Under a spin coater's motor, a fixed collar joins the vacuum line to a hollow spindle, 6 mm across and turning at up to 8,000 rpm, and forms the head of a trap for swallowed solvent. Depths count from the motor's end face, which has a 24 x 1.5 mm pilot and three M3 threads, evenly spaced at 17 mm radius with one on the right: the spindle, sealed by a 6 x 16 x 5 mm shaft seal that is changed from below, ends at 27 mm; a hand-fitted cup meets the collar at 40.5 mm, inside a 64 mm hole in the base's removable hatch, with an M56 x 1.5 thread that ends 9 mm up and a plug for a 52 mm bore that reaches 16 mm up. Two G1/8 fittings point left, one for a vacuum switch and one for a hose that must fall to a valve 17.5 mm down; the line runs at 60 to 90 kPa below the room, with resist and acetone vapour, and 300 collars are needed a year.

Keeping liquid from seal, switch and valve shapes the inside. Below the seal lies a 12 mm chamber that opens only downward, so trapped air keeps an overfilled trap away from the seal while the vacuum holds steady. The switch's port enters that pocket 12 mm down. Suction leaves elsewhere, by a 4 mm riser in the trap's roof, to an outlet 13 mm down; from there the hose falls 4.5 mm to the valve. The roof is 24 mm down, so the spindle ends 3 mm below it, inside the cup.

A 24 mm recess centres the collar, and with it the seal, on the motor's pilot. It is 2 mm deeper than the pilot, and a 2 mm breather opens from this gap. A worn seal then draws most of its air from there, not through the motor.

The screw heads sit in the trap's roof, where they are reached once the cup is off. The bell is 62 mm across, which leaves 3 mm of wall outside the thread and 1 mm of clearance in the hatch.

It is turned from 6061 bar, then milled and drilled for the ports.

CAD program (OpenSCAD, mm):

```openscad
// Vacuum collar. Origin: the middle of the face that lies under the motor. It carries the seal, and its bell takes the trap's cup.

$fn = 96;

CLEAR_M3 = 3.4;  // ISO 273 clearance hole
THREAD_MOUTH = 0.2;
DRILL_POINT = 140;  // carbide drills
EDGE_BREAK = 0.3;
RAMP_L = 1.5;  // lead-in for a seal or an O-ring
RAMP_H = 0.5;
END_PILOT = 24;
COLLAR_D = 46;
COLLAR_H = 40.5;  // it ends level with the hatch
COLLAR_SCREW_R = 17;
BELL_D = 62;
BELL_DOWN = 21.5;
BELL_BORE = 52;
ROOF_DOWN = 24;  // the trap's roof
HEAD_SEAT_D = 8;  // the screws' heads lie sunk in the trap's roof, on bonded seals
HEAD_SEAT_DOWN = 18;
COLLAR_RECESS = 3.5;  // takes the motor's pilot
BREATHER_D = 2;  // a worn seal draws most of its air here, not through the motor
BREATHER_DOWN = 2.2;
SEAL_BORE = 6;
SEAL_D = 16;
SEAL_H = 5;
SEAL_DOWN = COLLAR_RECESS + RAMP_L + SEAL_H;
CHAMBER_D = 12;  // under the seal; it is open only downward, so its air keeps a flooded trap from seal and sensing port while the vacuum holds steady
COLLAR_FLAT = 21;  // from the axis to the spot faces of the two fittings
PORT_SEAT_D = 16;
PORT_SPREAD = 25;  // the fittings point so many degrees to either side of -x
OUTLET_D = 4.5;  // the air leaves by a riser in the trap's roof
OUTLET_DOWN = 13;
RISER_D = 4;
RISER_R = 10.5;
SENSE_D = 2.5;  // from the chamber to the vacuum switch
SENSE_DOWN = 12;
G18_D = 9.73;
G18_CORE = 8.8;
G18_DEEP = 8;
G18_CORE_DEEP = 10;
CUP_THREAD = 56;
BELL_THREAD_L = 9.5;
eps = 0.01;

COLLAR_PORTS = [
    [PORT_SPREAD, OUTLET_DOWN, OUTLET_D, COLLAR_FLAT - RISER_R + RISER_D / 4],
    [-PORT_SPREAD, SENSE_DOWN, SENSE_D, COLLAR_FLAT - SEAL_BORE / 2]
];  // turn, depth, bore, its length

// A fitting's seat on the vacuum collar, z outward.
module port_seat(turn, depth) {
    rotate([0, 0, turn])
        translate([-COLLAR_FLAT, 0, -depth])
            rotate([0, -90, 0])
                children();
}

// A blind hole down from z = 0, with the drill's point.
module drilled(d, depth) {
    rotate_extrude()
        polygon([
            [0, -depth - d / 2 / tan(DRILL_POINT / 2)],
            [d / 2, -depth],
            [d / 2, eps],
            [0, eps]
        ]);
}

// G1/8 thread with its core hole, under a spot face at z = 0.
module g18_port() {
    rotate_extrude()
        polygon([
            [0, -G18_CORE_DEEP],
            [G18_CORE / 2, -G18_CORE_DEEP],
            [G18_CORE / 2, -G18_DEEP],
            [G18_D / 2, -G18_DEEP],
            [G18_D / 2, -THREAD_MOUTH],
            [G18_D / 2 + THREAD_MOUTH, 0],
            [PORT_SEAT_D / 2, 0],
            [PORT_SEAT_D / 2, COLLAR_D],
            [0, COLLAR_D]
        ]);
}

module collar_body() {
    body = COLLAR_D / 2;
    recess = END_PILOT / 2;
    seal = SEAL_D / 2;
    chamber = CHAMBER_D / 2;
    bell = BELL_D / 2;
    bore = BELL_BORE / 2;
    mouth = CUP_THREAD / 2;
    step = BELL_THREAD_L - COLLAR_H;

    rotate_extrude($fn = 180)
        polygon([
            [chamber, -ROOF_DOWN],
            [bore, -ROOF_DOWN],
            [bore, step + RAMP_L],
            [bore + RAMP_H, step],  // lead-in for the cup's O-ring
            [mouth, step],
            [mouth, -COLLAR_H],
            [bell - EDGE_BREAK, -COLLAR_H],
            [bell, -COLLAR_H + EDGE_BREAK],
            [bell, -BELL_DOWN - EDGE_BREAK],
            [bell - EDGE_BREAK, -BELL_DOWN],
            [body, -BELL_DOWN],
            [body, -EDGE_BREAK],
            [body - EDGE_BREAK, 0],
            [recess + EDGE_BREAK, 0],
            [recess, -EDGE_BREAK],
            [recess, -COLLAR_RECESS],
            [seal + RAMP_H, -COLLAR_RECESS],
            [seal, SEAL_H - SEAL_DOWN],
            [seal, -SEAL_DOWN],  // the seal's seat
            [chamber, -SEAL_DOWN]
        ]);
}

difference() {
    collar_body();

    for (port = COLLAR_PORTS)
        port_seat(port[0], port[1]) {
            g18_port();
            drilled(port[2], port[3]);
        }

    // breather
    translate([0, 0, -BREATHER_DOWN])
        rotate([90, 0, 0])
            cylinder(d = BREATHER_D, h = COLLAR_D);

    // riser
    rotate([0, 0, 180 + PORT_SPREAD])
        translate([RISER_R, 0, -ROOF_DOWN])
            rotate([180, 0, 0])
                drilled(RISER_D, ROOF_DOWN - OUTLET_DOWN);

    // screws
    for (a = [0, 120, 240])
        rotate([0, 0, a])
            translate([COLLAR_SCREW_R, 0, -ROOF_DOWN - eps]) {
                cylinder(d = CLEAR_M3, h = ROOF_DOWN + 2 * eps);
                cylinder(d = HEAD_SEAT_D, h = ROOF_DOWN - HEAD_SEAT_DOWN + eps);
            }
}
```
